When a linear carriage is lifted off its base, nothing closes the outer side of its loaded ball rows. This part keeps the balls in. Datum: middle of one ball circuit, in the plane of the balls' centres, y toward the loaded row.
- 4 mm balls run straight at y = 4 from x = −66.5 to 66.5, then round half turns of radius 4 in a passage 4.5 wide.
- The carriage's own raceway holds their inner side. Its mouth lies at y = 3.5 and is 3.9 high.
- On the base, a groove 1.4 wide with its floor at y = 7.5 passes over the part, which must not touch it.
- A moulded cap surrounds each turn and can be shaped to hold the part. A plate 2.5 thick, its upper face at z = −2.25, can take blind holes.
- About 30 balls with spacers, 8 g together, rest on it when the carriage lies on its side.
- Greased; balls pass at up to 0.5 m/s, half the carriage's speed.
- 2,000 a year.

Only a thin part fits between the balls and the groove floor, so I bend it from 0.8 mm 304 wire, which needs little tooling. The straight run lies at y = 6.65. That leaves 0.25 to the balls, so they do not rub in normal running, 0.45 to the groove floor and 0.3 on each side.

At each end the wire follows the turn for 60° at radius 6.65. The balls therefore enter the cap on a tangent and meet no wire end. It then bends down at 1.2 radius into a straight 2.8 leg, which sinks 1.75 into the plate. With both legs in blind holes and the arcs backed by the caps, no screw or clip is needed.

The legs can turn in their holes, so I count the 133 mm span as freely supported: it sags about 0.6 mm under 8 g of balls. One slips out between the wire and the edge of the carriage's raceway at about 0.8 mm. A knock can use up the 0.2 mm that is left, so the wire must become 1 mm thick before it is made, with its straight run at y = 6.75. It then sags 0.25 mm and still clears the groove by 0.25 at the floor and 0.2 on each side. The blind holes in the plate and the room for the arcs in the caps must grow with it.

CAD program (build123d, mm):

```python
"""Lower ball retainer."""

from dataclasses import dataclass
from math import cos, radians, sin
from build123d import *

BALL = 4  # graded in steps of 1 um, which sets the preload of each row
BALL_PLAY = 0.5  # in the return passages
FOOT_GAP = 1  # between a foot and each wall of its channel
TURN_R = 4  # of the ball path in a return cap
PASSAGE = BALL + BALL_PLAY
CAP_L = 8
WIRE_D = 0.8
WIRE_WRAP = 60
WIRE_BEND = 1.2
WIRE_LEG = 2.8
WIRE_R = TURN_R + (PASSAGE + WIRE_D) / 2
TOE_T = 2.5
KEEPER_T = 2.5
KEEPER_SCREW_INSET = 8
NOTCH_PITCH = 30
NOTCH_XS = (-NOTCH_PITCH, 0, NOTCH_PITCH)
TRACK_PLAY = 0.4
STOP_PLAY = 0.2
TOOTH_PITCH = 12
LAMINATION_T = 0.5
LINER_COLLAR = 2
SENSOR_D = 2
POT_END = 1
END_TOOTH_W, END_TOOTH_GAP, CORE_X = 2.6, 1, -7.5
POCKET_SIDE = 6
BAY_L = 14
BOARD_L = 14
MOTOR_LEAD_X = 14
PANEL_NOTCH_X = -NOTCH_PITCH / 2
TAB_HOLE = 14.2
BLOCK_T = 13
BUTTON_PROUD = 6


@dataclass(frozen=True)
class Slide:
    """Sizes of the slide that the carriage belongs to. Of these, the retainer depends only on carriage_l."""

    length: float
    width: float
    height: float
    rib: float
    bed: float
    channel_depth: float
    ball_drop: float
    stop_l: float  # what a stop takes of the bed
    bumper_reach: float  # from the base's end to the bumpers' faces
    carriage_l: float
    top: float
    flange_w: float
    flange_t: float
    flange_r: float
    neck_r: float
    shoulder_h: float
    slope: float
    recess_w: float
    recess_depth: float
    end_holes: tuple  # thread, distance from the foot's middle, height
    port: int  # which of them takes the grease
    pocket_l: float
    teeth: int
    stack: float
    bar_xs: tuple
    bar_holes: float
    motor_grip: float  # steel under the motor screws' heads
    magnets: int
    track_grip: float
    switch_x: float
    scale_x: float
    at: float  # where the carriage stands

    inner = property(lambda s: s.bed / 2 + s.rib)
    outer = property(lambda s: s.width / 2 - s.rib)
    channel = property(lambda s: s.outer - s.inner)
    foot_y = property(lambda s: (s.outer + s.inner) / 2)
    flank = property(lambda s: s.outer - FOOT_GAP)
    keeper_z = property(lambda s: -s.ball_drop - PASSAGE / 2)
    sole = property(lambda s: s.keeper_z - KEEPER_T)
    race_l = property(lambda s: s.carriage_l - 2 * (TOE_T + CAP_L))
    turn_y = property(lambda s: s.channel / 2 - FOOT_GAP / 2 - TURN_R)
    keeper_w = property(lambda s: 2 * (s.turn_y - TURN_R) + PASSAGE)
    keeper_xs = property(lambda s: [k * (s.race_l / 2 - KEEPER_SCREW_INSET) for k in (-1, 0, 1)])
    neck_z = property(lambda s: s.top - s.flange_t - s.neck_r)
    neck_y = property(lambda s: s.flank + (s.neck_r - (s.neck_z - s.shoulder_h) * cos(radians(s.slope))) / sin(radians(s.slope)))
    core_l = property(lambda s: s.teeth * TOOTH_PITCH + 2 * (END_TOOTH_GAP + END_TOOTH_W))
    tooth_xs = property(lambda s: [(k - (s.teeth - 1) / 2) * TOOTH_PITCH for k in range(s.teeth)])
    sheets = property(lambda s: round(s.stack / LAMINATION_T))
    pocket_w = property(lambda s: s.stack + 2 * POCKET_SIDE)
    board_x = property(lambda s: (s.pocket_l - BOARD_L - 1) / 2)
    rebate_run = property(lambda s: MOTOR_LEAD_X - CORE_X - s.tooth_xs[0])  # the cores lie in a rebate of the resin, from the first coil to the neck
    sensor_y = property(lambda s: -s.stack / 2 - LINER_COLLAR - SENSOR_D / 2)
    sensor_lead_x = property(lambda s: (CORE_X + s.core_l / 2 + POT_END + s.pocket_l / 2 - BAY_L) / 2)
    grease_ways = property(lambda s: [(k * (s.race_l + CAP_L) / 2, j * (s.foot_y + s.end_holes[s.port][1])) for k in (-1, 1) for j in (-1, 1)])
    motor_holes = property(lambda s: [(x, k * s.bar_holes / 2) for x in s.bar_xs for k in (-1, 1)])
    notch_holes = property(lambda s: [(x, k * (s.width / 2 - TAB_HOLE)) for k in (-1, 1) for x in NOTCH_XS])
    panel_hole = property(lambda s: (PANEL_NOTCH_X, s.width / 2 - TAB_HOLE))
    track_l = property(lambda s: s.length - 2 * s.stop_l - 1)
    track_w = property(lambda s: s.bed - 2 * TRACK_PLAY)
    stop_w = property(lambda s: s.bed - 2 * STOP_PLAY)
    stroke = property(lambda s: s.length - 2 * s.bumper_reach - s.carriage_l + 2 * s.recess_depth)


LOWER = Slide(
    length=270,
    width=170, height=26, rib=10, bed=54, channel_depth=11, ball_drop=5.5,
    stop_l=BLOCK_T, bumper_reach=BLOCK_T + BUTTON_PROUD,
    carriage_l=154, top=28, flange_w=122, flange_t=6, flange_r=4, neck_r=4, shoulder_h=5, slope=19,
    recess_w=64, recess_depth=3.5, end_holes=((2.5, -13, 2), (4, 0, 3.5), (2.5, 13, 2)),
    port=1, pocket_l=134, teeth=9, stack=50, bar_xs=tuple(CORE_X + 3 * k * TOOTH_PITCH for k in (-1, 0, 1)), bar_holes=40, motor_grip=2.8,
    magnets=27, track_grip=12, switch_x=35, scale_x=37.5,
    at=-11.5,
)


def retainer_leg(s):
    """Where a ball retainer's leg stands, from the middle of its circuit."""
    wrap = radians(WIRE_WRAP)
    return s.race_l / 2 + WIRE_R * sin(wrap) + WIRE_BEND * cos(wrap), WIRE_R * cos(wrap) - WIRE_BEND * sin(wrap)


s = LOWER

half, wrap, (x, y) = s.race_l / 2, radians(WIRE_WRAP), retainer_leg(s)
with BuildPart() as wire:
    with BuildLine() as path:
        Line((-half, WIRE_R), (half, WIRE_R))
        for k in (-1, 1):
            turn = TangentArc((k * half, WIRE_R), (k * (half + WIRE_R * sin(wrap)), WIRE_R * cos(wrap)), tangent=(k, 0))
            knee = TangentArc(turn @ 1, (k * x, y, -WIRE_BEND), tangent=turn % 1)
            Line(knee @ 1, (k * x, y, -WIRE_BEND - WIRE_LEG))
    with BuildSketch(Plane((x, y, -WIRE_BEND - WIRE_LEG))):
        Circle(WIRE_D / 2)
    sweep(path=path.wire())

result = wire.part
```
